- Users bolt their own camera payloads to this tray in the belly of a small aircraft, so it has to come out easily.
- Datum: the payload's centre; x aft, y right, in mm.
- Below: keels along y ±42, flush with M3 threads at x ±40, y ±39.
- A window under the centre gives a clear view 44 across. Its rim, 52.4 across, touches the tray's underside.
- The neighbouring tray ends at x -52.
- Payload: 0.8 kg, up to 70 x 70 footprint, held at 4 g, which is 32 N.
- Environment: dry, down to -20 °C.
- Quantity: 100 a year.

Different payloads call for a plate that can be drilled again or replaced, so I use 2 mm plywood, cut by laser to 100 x 90 mm with 4 mm corners.

- Four 3.6 mm holes match the M3 threads. With those screws out, the tray lifts off.
- The 44 mm opening matches the window below.
- Eight 3.4 mm holes on a 30 mm grid surround it, for M3 screws from the payload. The nearest leave 6 mm of wood to the opening. A nut under one of these clears the window's rim by only 0.8 mm, so it takes no wide washer.

Strength: a payload on the outer rows loads each side with 16 N, 12 mm inside its keel, or 192 N mm. The weakest section runs through the opening and two of the holes, and has 100 - 44 - 7 = 49 mm of wood. Its section modulus is 49 x 2² / 6 = 33 mm³, so the stress is about 6 MPa, which is low for plywood along its face grain. Across that grain, thin three-ply bears only about 10 MPa, so the tray must be cut with its face grain running from keel to keel.

The model, in CadQuery:

```python
"""Payload tray. Comes out with four screws."""

import cadquery as cq

WINDOW_D = 44
TRAY = 2
TRAY_HALF = 45
PAYLOAD_TRAY = (317, 417)
PAYLOAD_X = sum(PAYLOAD_TRAY) / 2
PAYLOAD_SCREWS = [(x, y) for x in (PAYLOAD_TRAY[0] + 10, PAYLOAD_TRAY[1] - 10) for y in (-39, 39)]


def tray_blank(span, half=TRAY_HALF):
    """Drawn in the aircraft's x and y: the payload's centre lies at x = 367, y = 0."""
    return (
        cq.Workplane("XY", origin=(sum(span) / 2, 0, 0))
        .rect(span[1] - span[0], 2 * half)
        .extrude(TRAY)
        .edges("|Z")
        .fillet(4)
    )


tray = (
    tray_blank(PAYLOAD_TRAY)
    .faces(">Z")
    .workplane(origin=(0, 0, 0))
    .pushPoints(PAYLOAD_SCREWS)
    .hole(3.6)
    .faces(">Z")
    .workplane(origin=(PAYLOAD_X, 0, 0))
    .rarray(30, 30, 3, 3)
    .hole(3.4)
    .pushPoints([(0, 0)])
    .hole(WINDOW_D)
)

result = tray
```
